- Job: takes the drive from a gearbox's output pinion and passes it to a differential case.
- Datum: the case's flat seat, square to the axis. "Above" is the flange's side.
- Output pinion: normal module 2.5 mm, 20 degrees, left-hand helix of 29 degrees, teeth 32 mm wide, centred 1 mm above the datum. The ratio needs 72 teeth here.
- Case flange: 168 mm diameter, 15 mm thick, above the datum, with eight M12 threads on a 147 mm circle.
- Case pilot: 116.07 mm diameter, 8.5 mm long, below the datum; a shrink fit is wanted.
- Bolts: M12 x 25 from below, collar 26.6 mm, head 11.5 mm high. They should fill the flange's thread.
- Housing wall: 26.5 mm below the datum.
- Load: 2,000 N m either way, with 10.8 kN of end thrust. The bolts clamp; friction carries the torque.
- Runs in transmission fluid. Keep it light.
- Quantity: 200,000 a year.

The mating pinion fixes the teeth, which come out at 210.8 mm over the tips. I make the face 36 mm wide, so it covers the pinion's 32 mm even after the tooth ends are chamfered.

A 9 mm web leaves 16 mm of bolt for the 15 mm flange. The rim surrounds the flange with a 3.5 mm gap, and the heads sit partly inside it: they end 20.5 mm below the seat, 6 mm short of the housing. Below the web the rim opens by 2 mm in radius to clear the bolt collars. At its thinnest, at the lower mouth, it still has about 7 mm under the roots, against a tooth depth of 5.6 mm.

The steel is 16MnCr5, forged, turned, hobbed and carburised, for hard flanks on a tough core. The 116 mm bore and the seat are ground afterwards, since they set how true the gear runs. The bolt holes are 13.5 mm, as friction carries the drive.

CAD program (CadQuery, mm):

```python
"""Ring gear."""

import cadquery as cq
from math import acos, atan, ceil, cos, degrees, pi, radians, sin, tan

PILOT_D = 116
BOLTS = 8
BOLT_CIRCLE = 147
CHAMFER = 1
RING_TEETH, RING_MODULE, HELIX, RING_PRESSURE = 72, 2.5, 29, 20
RING_BACKLASH = 0.15  # taken off the teeth
RING_TOP, RING_W = 19, 36
BREAK_DEPTH, BREAK_ACUTE, BREAK_BLUNT = 1.2, 0.9, 0.3  # the tooth ends' chamfer: depth of its cone, widths on the two edges
RIM_R, RIM_MOUTH_R, RIM_SLOPE_H = 87.5, 90.5, 4.4
LAND_R, LAND_H = 94.5, 0.4
MARK_INSET, MARK_W, MARK_DEPTH = 8.5, 0.5, 0.25  # two fine grooves round the tips
WEB_T, WEB_FILLET = 9, 1.5
BOLT_HOLE, BOLT_SINK = 13.5, 15.5  # the countersinks clear the radius under a DIN 6921 head
HEAD_ROOM = 2  # the rim stands further out round the bolt heads
RING_BOTTOM = RING_TOP - RING_W
RING_PITCH_R = RING_TEETH * RING_MODULE / cos(radians(HELIX)) / 2
RING_TIP_R, RING_ROOT_R = RING_PITCH_R + RING_MODULE, RING_PITCH_R - 1.25 * RING_MODULE
RING_TWIST = degrees(tan(radians(HELIX)) / RING_PITCH_R)  # degrees a millimetre


def slope(angle):
    return tan(radians(angle))


def polar(r, angle):
    return r * cos(angle), r * sin(angle)


def involute(r, pitch_r, pressure):
    """How far an involute has turned between the pitch circle and r, in radians."""
    roll = acos(pitch_r * cos(pressure) / r)
    return tan(roll) - roll - tan(pressure) + pressure


def ring_space(r):
    """Half a tooth space of the ring gear at r, in radians."""
    pressure = atan(slope(RING_PRESSURE) / cos(radians(HELIX)))
    return pi / RING_TEETH / 2 + RING_BACKLASH / cos(radians(HELIX)) / 2 / RING_PITCH_R + involute(r, RING_PITCH_R, pressure)


def break_corners():
    """The line of the chamfer's points in the upper end of a tooth space: in along the acute edge, out along the blunt one."""
    radii = (RING_TIP_R + 0.5, RING_ROOT_R + BREAK_DEPTH - BREAK_BLUNT)
    return ([polar(r, (BREAK_DEPTH - BREAK_ACUTE) / r - ring_space(r)) for r in radii]
            + [polar(r, ring_space(r) - (BREAK_DEPTH - BREAK_BLUNT) / r) for r in reversed(radii)])


def ring_gap():
    """One tooth space of the ring gear, twisted along its helix."""
    side = [polar(r, ring_space(r)) for r in (RING_ROOT_R + RING_MODULE / 4, RING_PITCH_R, RING_TIP_R + 0.5)]
    other = [(x, -y) for x, y in side]
    length = RING_W + 2
    return (
        cq.Workplane("XY")
        .moveTo(*other[0])
        .threePointArc(other[1], other[2])
        .lineTo(*side[2])
        .threePointArc(side[1], side[0])
        .threePointArc((RING_ROOT_R, 0), other[0])
        .close()
        .twistExtrude(length, RING_TWIST * length)
        .rotate((0, 0, 0), (0, 0, 1), -RING_TWIST)
        .translate((0, 0, RING_BOTTOM - 1))
    )


def ring_break():
    """What the chamfer takes from the upper end of a tooth space."""
    wires = [
        cq.Workplane("XY", origin=(0, 0, z)).polyline(break_corners()).close().offset2D(BREAK_DEPTH + z).val()
        for z in (0.1, 0.1 - BREAK_DEPTH)
    ]
    return cq.Workplane(obj=cq.Solid.makeLoft(wires, True))


def make_ring_gear():
    bore, land, under = PILOT_D / 2, RING_TOP + LAND_H, RIM_R + HEAD_ROOM
    gap, cut, pitch = ring_gap(), ring_break(), 360 / RING_TEETH
    ends = (
        cut.rotate((0, 0, 0), (0, 0, 1), RING_TWIST * RING_W).translate((0, 0, RING_TOP)),
        cut.rotate((0, 0, 0), (1, 0, 0), 180).translate((0, 0, RING_BOTTOM)),
    )
    outline = [
        (bore, -CHAMFER), (bore, CHAMFER - WEB_T), (bore + CHAMFER, -WEB_T), (under, -WEB_T),
        (under, RING_BOTTOM + RIM_SLOPE_H), (RIM_MOUTH_R + HEAD_ROOM, RING_BOTTOM), (RING_TIP_R - CHAMFER, RING_BOTTOM), (RING_TIP_R, RING_BOTTOM + CHAMFER),
        (RING_TIP_R, RING_TOP - CHAMFER), (RING_TIP_R - CHAMFER, RING_TOP), (LAND_R + LAND_H, RING_TOP), (LAND_R, land),
        (RIM_MOUTH_R, land), (RIM_R, land - RIM_SLOPE_H), (RIM_R, 0), (bore + CHAMFER, 0),
    ]
    section = (
        cq.Sketch()
        .polygon([*outline, outline[0]])
        .vertices(cq.selectors.BoxSelector((BOLT_CIRCLE / 2, -WEB_T - 0.1, -1), (RING_TIP_R, 0.1, 1)))
        .fillet(WEB_FILLET)
        .reset()
        .push([(RING_TIP_R, RING_TOP - MARK_INSET), (RING_TIP_R, RING_BOTTOM + MARK_INSET)])
        .rect(2 * MARK_DEPTH, MARK_W, mode="s")
        .reset()
    )
    sector = (  # one for each bolt
        cq.Workplane("XZ")
        .placeSketch(section)
        .revolve(360 / BOLTS, (0, 0, 0), (0, 1, 0))
        .rotate((0, 0, 0), (0, 0, 1), -180 / BOLTS)
    )
    for z, up in ((0, 1), (-WEB_T, -1)):
        face = cq.Plane((BOLT_CIRCLE / 2, 0, z), (1, 0, 0), (0, 0, up))
        sector = sector.copyWorkplane(cq.Workplane(face)).cskHole(BOLT_HOLE, BOLT_SINK, 90, WEB_T / 2)

    # The tooth spaces that cross this sector, and the chamfers at their ends
    first = -ceil((180 / BOLTS + RING_TWIST * RING_W) / pitch)
    turns = [cq.Location((0, 0, 0), (0, 0, 1), k * pitch) for k in range(first, ceil(180 / BOLTS / pitch) + 1)]
    toothed = sector.val().cut(*[end.val().moved(turn) for turn in turns for end in ends]).clean()
    toothed = toothed.cut(*[gap.val().moved(turn) for turn in turns]).clean()

    sectors = [toothed.moved(cq.Location((0, 0, 0), (0, 0, 1), 360 * k / BOLTS)) for k in range(BOLTS)]
    return cq.Workplane(obj=sectors[0].fuse(*sectors[1:]).clean())


result = make_ring_gear()
```
